A rider's palm rests on this for hours, so it should be soft, sure in the wet and at most 38 mm thick, with at least 80 mm of length.

It sits on a glass-filled polypropylene tube. Measured from the control's outboard face, the covered part of the tube runs from 8 mm (radius 12.7) to 101 mm (radius 13.7). Two ribs, 2 mm wide and 0.8 mm proud, run along most of it on opposite sides.

At 8 mm it meets a metal clamp ring of 15.8 mm radius. At 102 mm a twist grip of 17.4 mm radius begins and turns; the two must not touch. The hand can twist the grip with 5 N m. Sweat, rain, mud and sun. We make 50,000 a year.

Moulding TPE straight over the tube saves gluing, provided that it is a grade made to fuse to polypropylene. That bond holds the 5 N m, which shears it by only 0.05 MPa over the 93 mm. The tube's two ribs are a second hold and wouldn't do alone: they would press on the soft rubber with 2.6 MPa, and it would ride over them.

The rubber covers all 93 mm. Its outline is one shallow arc: 15.7 mm radius at the clamp ring, so that the edge isn't felt, 15.5 mm at the waist, and 17.3 mm beside the twist grip, which it matches. That leaves 2.5 to 3.6 mm of rubber on the tube and about 1 mm where a groove crosses a key rib. The end stops 1 mm short of the twist grip and is rounded.

Thirty-six V-grooves, 0.6 mm deep, make ribs that run straight under the palm and sweep round by 32 degrees toward the thumb. Slanted cuts, 5 mm long and 0.5 mm deep, cross them in ten rows, so that there are edges against sliding along the bar too. The mould opens in two halves, across the grooves near its parting. Because they are shallow and wide, the soft rubber slips out.

The part in build123d (millimetres):

```python
"""Grip rubber."""

from functools import cache
from math import cos, radians, sin, tan
from build123d import *

DRAFT = 0.6
SLOPE = tan(radians(DRAFT))
GAP = 0.3
RING_H = 8
GRIP_TOP = 101
GRIP_EDGE = 0.5
GRIP_PROFILE = ((15.7, RING_H), (15.6, 45), (17.3, GRIP_TOP))
GRIP_TUBE_R = 13.7
KEY_W, KEY_LOW, KEY_HIGH = 2, (13.6, RING_H + 4), (14.5, GRIP_TOP - 4)  # ribs that key the rubber
RIBS, GROOVE_DEPTH, GROOVE_ANGLE, RIB_BEND_Z, RIB_END_Z, RIB_SWEEP = 36, 0.6, 87, 68, 97.5, 32
SIPE_ROWS, SIPE_Z, SIPE_STEP, SIPE_L, SIPE_LEAN, SIPE_DEPTH, SIPE_ANGLE = 10, 14, 6.5, 5, 27, 0.5, 106


def polar(r, angle, z=0):
    return Vector(r * cos(radians(angle)), r * sin(radians(angle)), z)


def turned(*points):
    """A solid of revolution about z, from (radius, height) corners."""
    with BuildPart() as body:
        with BuildSketch(Plane.XZ):
            Polygon(*points, align=None)
        revolve(axis=Axis.Z)
    return body.part


def pattern(shape, count, start=0):
    return [shape.rotate(Axis.Z, start + 360 * k / count) for k in range(count)]


def vee(depth, angle):
    """Corners of a V-cut's section, from its point to just clear of the surface at x = 0."""
    half = (depth + GAP) * tan(radians(angle / 2))
    return (-depth, 0), (GAP, -half), (GAP, half)


def groove(stations):
    """A V-groove along z through (radius, degrees, height) stations on a surface; it runs out at both ends."""
    with BuildPart() as cut:
        for k, (r, angle, z) in enumerate(stations):
            lift = GROOVE_DEPTH + 0.05 if k in (0, len(stations) - 1) else 0
            with BuildSketch(Plane(polar(r + lift, angle, z), polar(1, angle), (0, 0, 1))):
                Polygon(*vee(GROOVE_DEPTH, GROOVE_ANGLE), align=None)
        loft()
    return cut.part


@cache
def grip_core():
    """The grip tube's outside, on which the rubber is moulded: a taper with key ribs."""
    foot = GRIP_TUBE_R - (GRIP_TOP - RING_H) * SLOPE
    with BuildPart() as core:
        add(turned((0, RING_H), (foot, RING_H), (GRIP_TUBE_R, GRIP_TOP), (0, GRIP_TOP)))
        with BuildSketch(Plane.XZ):
            Polygon(KEY_LOW, KEY_HIGH, *[(-r, z) for r, z in (KEY_HIGH, KEY_LOW)], align=None)
        extrude(amount=KEY_W / 2, both=True)
    return core.part


def radius_at(outline, z):
    return outline.intersect(Plane.XY.offset(z))[0].X


outline, low, high = Edge.make_three_point_arc(*[(r, 0, z) for r, z in GRIP_PROFILE]), RING_H + 1, RIB_END_Z
stations = [(radius_at(outline, z), -RIB_SWEEP * (max(z - RIB_BEND_Z, 0) / (high - RIB_BEND_Z)) ** 2, z)
            for z in (low + (high - low) * k / 12 for k in range(13))]
grooves = pattern(groove(stations), RIBS)  # straight under the palm, sweeping round near the twist grip
with BuildPart() as sipe:
    with BuildSketch():
        Polygon(*vee(SIPE_DEPTH, SIPE_ANGLE), align=None)
    extrude(amount=SIPE_L / 2, both=True)
sipes = []
for row in range(SIPE_ROWS):  # each row crosses every third rib
    z = SIPE_Z + row * SIPE_STEP
    place = Location((radius_at(outline, z), 0, z), (-SIPE_LEAN, 0, 0))
    sipes += pattern(place * sipe.part, RIBS // 3, (row + 0.5) * 360 / RIBS)
with BuildPart() as rubber:
    with BuildSketch(Plane.XZ):
        with BuildLine():
            ThreePointArc(*GRIP_PROFILE)
            Polyline(GRIP_PROFILE[-1], (0, GRIP_TOP), (0, RING_H), GRIP_PROFILE[0])
        make_face()
    revolve(axis=Axis.Z)
    fillet(rubber.edges().sort_by(Axis.Z)[-1], GRIP_EDGE)
    add(grip_core(), mode=Mode.SUBTRACT)
    add(grooves + sipes, mode=Mode.SUBTRACT)

result = rubber.part
```
